A servo motor's rotor turns on this part at up to 3000 rpm and delivers 18 N m at peak, with 690 N across and 200 N along the shaft end. Measured rearward from the mounting face, it has an M10 x 1.25 thread from -58 mm, a 1:10 taper from -46 to -18 mm (16 mm at the large end) with a 5 x 6.5 x 16 mm Woodruff key standing 2 mm proud at -32, a 24 mm seal lip near -3, a located bearing of 25 mm bore at 9 to 24, stainless rotor plates of 26 and 22 mm bore at 29 to 34 and 143 to 148, a bearing of 17 mm bore at 165 to 177, and at 183 a coupling tongue 4 mm wide and 5.4 mm high. Magnetic poles surround it at 15.4 mm radius between the plates; 20,000 are made a year.

C45 is turned from bar, milled, hardened under the seal lip and ground between centres, so that all seats share one axis.

The keyseat is the weakest place in torsion: 14.6 mm of shaft less a slot 4.5 mm deep leaves 532 mm³ of torsion modulus, and 18 N m gives 34 MPa. From the taper a 20 mm radius leads up to the 24 mm seal land without a notch.

Behind the 33 mm collar every diameter steps down, so plates and rear bearing slide on from the rear. Each plate has a short seat, 0.07 mm tight, and its own shoulder; the shoulders set the plates' distance. Between them the barrel is 25 mm, which keeps the steel about 3 mm from the poles and limits stray flux.

A groove in front of the first bearing takes a circlip. The rear end has a slot 5.5 mm deep with 0.8 mm lead-ins for the tongue, and a centre wide enough to run on after slotting.

The model, in CadQuery:

```python
"""Shaft. Each rotor plate has a short seat and a shoulder of its own; the shoulders set the plates' distance."""

import math
import cadquery as cq

SHAFT_OUT, TAPER_D, TAPER_L, TAPER = 58, 16, 28, 1 / 10
NUT_THREAD = 10
NUT_L = 12
RELIEF_D = 8.2
RELIEF_W = 2
TAPER_X = NUT_L - SHAFT_OUT
FLARE_X, FLARE_R, LAND_X, LAND_D = -17, 20, -5, 24
KEY_H = 6.5
KEY_D = 16
KEY_PROUD = 2
KEYSEAT_W = 4.98
KEY_X = TAPER_X + TAPER_L / 2
KEY_TOP = (TAPER_D - TAPER * TAPER_L / 2) / 2 + KEY_PROUD
KEY_CENTRE = KEY_TOP - KEY_H + KEY_D / 2
CENTRE_D = 5
REAR_CENTRE_D = 10  # wide enough to run on a centre after slotting
FRONT_L = 34
STACK_L = 109
STACK_X, REAR_X = FRONT_L, FRONT_L + STACK_L
REAR_HUB_START = 20
PLATE_T = 5
PLATE_BORE = 26
REAR_PLATE_BORE = 22
PLATE_TIGHT = 0.07
BARREL_D = 25
FRONT_BEARING = (25, 52, 15, 33.6)
REAR_BEARING = (17, 40, 12, 24.4)
FRONT_BEARING_X, REAR_BEARING_X = 9, REAR_X + REAR_HUB_START + 2
SEAT_TIGHT = 0.01
SHAFT_CLIP_GROOVE = 23.9
SHAFT_CLIP_SLOT = 1.3
COLLAR_D, NECK_D, STUB_D, LAND_END_X, SHAFT_END_X = 33, 21.5, 16, 3.5, 183
COLLAR_X, CORE_X, CORE_END_X = FRONT_BEARING_X + FRONT_BEARING[2], STACK_X - PLATE_T, REAR_X + PLATE_T + 2
SLOT_W = 4
SLOT_DEPTH = 5.5
SLOT_LEAD = 0.8


def centre_depth(diameter):
    return diameter / 2 / math.tan(math.radians(30))


def coupling_slot():
    """A slot along x for one of the coupling's tongues, with its lead-in; it runs down from z = 0."""
    half = SLOT_W / 2
    side = [(half + SLOT_LEAD, 0), (half, -SLOT_LEAD), (half, -SLOT_DEPTH)]
    return (
        cq.Workplane("YZ")
        .polyline([*side, *[(-y, z) for y, z in reversed(side)]])
        .close()
        .extrude(STUB_D, both=True)
    )


thread, small, big = NUT_THREAD / 2, (TAPER_D - TAPER * TAPER_L) / 2, TAPER_D / 2
front, rear = (FRONT_BEARING[0] + SEAT_TIGHT) / 2, (REAR_BEARING[0] + SEAT_TIGHT) / 2
core, barrel, tail = (PLATE_BORE + PLATE_TIGHT) / 2, BARREL_D / 2, (REAR_PLATE_BORE + PLATE_TIGHT) / 2
seat_end = REAR_BEARING_X + REAR_BEARING[2] + 1
shaft = (
    cq.Workplane("XZ")
    .polyline([
        (0, centre_depth(CENTRE_D) - SHAFT_OUT), (CENTRE_D / 2, -SHAFT_OUT),
        (thread - 1, -SHAFT_OUT), (thread, 1 - SHAFT_OUT),
        (thread, TAPER_X - RELIEF_W), (RELIEF_D / 2, TAPER_X - RELIEF_W),
        (RELIEF_D / 2, TAPER_X), (small, TAPER_X),
        (big, TAPER_X + TAPER_L), (big, FLARE_X),
    ])
    .radiusArc((LAND_D / 2, LAND_X), FLARE_R)
    .polyline([
        (LAND_D / 2, LAND_END_X), (front, LAND_END_X + 1),
        (front, FRONT_BEARING_X - SHAFT_CLIP_SLOT), (SHAFT_CLIP_GROOVE / 2, FRONT_BEARING_X - SHAFT_CLIP_SLOT),
        (SHAFT_CLIP_GROOVE / 2, FRONT_BEARING_X), (front, FRONT_BEARING_X),
        (front, COLLAR_X), (COLLAR_D / 2, COLLAR_X),
        (COLLAR_D / 2, CORE_X), (core, CORE_X),
        (core, STACK_X), (barrel, STACK_X + 1.5),
        (barrel, REAR_X), (tail, REAR_X),
        (tail, CORE_END_X - 1), (NECK_D / 2, CORE_END_X),
        (NECK_D / 2, REAR_BEARING_X), (rear, REAR_BEARING_X),
        (rear, seat_end - 0.8), (STUB_D / 2, seat_end),
        (STUB_D / 2, SHAFT_END_X - 0.5), (STUB_D / 2 - 0.5, SHAFT_END_X),
        (REAR_CENTRE_D / 2, SHAFT_END_X), (0, SHAFT_END_X - centre_depth(REAR_CENTRE_D)),
    ], includeCurrent=True)
    .close()
    .revolve(360, (0, 0, 0), (0, 1, 0))
)
keyseat = (
    cq.Workplane("XZ", origin=(KEY_CENTRE, 0, KEY_X))
    .circle(KEY_D / 2)
    .extrude(KEYSEAT_W / 2, both=True)
)
shaft = shaft.cut(keyseat)
shaft = shaft.cut(coupling_slot().translate((0, 0, SHAFT_END_X)))  # drives the encoder's coupling

result = shaft
```
